- The pad gives the thumb of a bench hand its grip, on the flat face and over the tip.
- It is carried by the thumb's end segment. Take x from that segment's joint axis, toward the tip.
- Gripping face: flat, solid from x 4.5 mm on, and 14 mm wide, narrowing to about 12.5 mm at the tip.
- Tip: a half round of 3.25 mm radius about x 28.25 mm, from the face to the back.
- Back: flat for 5 mm behind that round.
- Load: about 11 N of pinch, on the face or on the end, with shear as objects slip.
- Handled daily, indoors and dry.
- Needed: 240 a year.

A pinch can meet the face or the very end of the thumb, so one strip covers both and has no seam where it works hardest. It starts at x 5 mm, just beyond the open part of the segment, runs along the face, round the tip and 4 mm onto the back. That lap keeps the strip's end out of the grip, where shear would peel it.

The strip is NBR, 1.5 mm thick and 11.5 mm wide, so the segment's edges stay free on both sides. Its middle line measures 23.25 + 12.6 + 4, about 40 mm. At 240 a year a mould isn't worth having: the strip is cut from sheet by laser and bent round the 3.25 mm tip as it is bonded. Cured rubber takes little set, so the bond has to hold it bent, which is to be tested. The surface stays smooth.

CAD program (build123d, mm):

```python
"""Thumb pad. A smooth pad that runs along y = 0, round the tip and onto its back."""

import math
from build123d import *

PAD_HALF = 5.75
THUMB_OUTER, THUMB_TIP_R, THUMB_PAD_T, THUMB_PAD_FROM, THUMB_PAD_LAP = 31.5, 3.25, 1.5, 5, 4  # its pad wraps the tip, and laps onto the back
ADD = Mode.ADD
CUT = Mode.SUBTRACT


def outline(points, radius=0, mode=ADD):
    """A polygon in the open sketch, with rounded corners if wanted."""
    face = Face(Wire.make_polygon(points))
    add(face.fillet_2d(radius, face.vertices()) if radius else face, mode=mode)


def bar(a, b, width, mode=ADD):
    with Locations(((a[0] + b[0]) / 2, (a[1] + b[1]) / 2)):
        SlotCenterToCenter(math.dist(a, b), width, rotation=math.degrees(math.atan2(b[1] - a[1], b[0] - a[0])), mode=mode)


end = THUMB_OUTER - THUMB_TIP_R
with BuildPart() as part:
    with BuildSketch():
        bar((0, -THUMB_TIP_R), (end, -THUMB_TIP_R), 2 * (THUMB_TIP_R + THUMB_PAD_T))
        bar((0, -THUMB_TIP_R), (end, -THUMB_TIP_R), 2 * THUMB_TIP_R, CUT)
        outline([(-9, 9), (-9, -9), (end - THUMB_PAD_LAP, -9), (end - THUMB_PAD_LAP, -THUMB_TIP_R), (THUMB_PAD_FROM, -THUMB_TIP_R), (THUMB_PAD_FROM, 9)], mode=CUT)
    extrude(amount=2 * PAD_HALF)

result = part.part
```
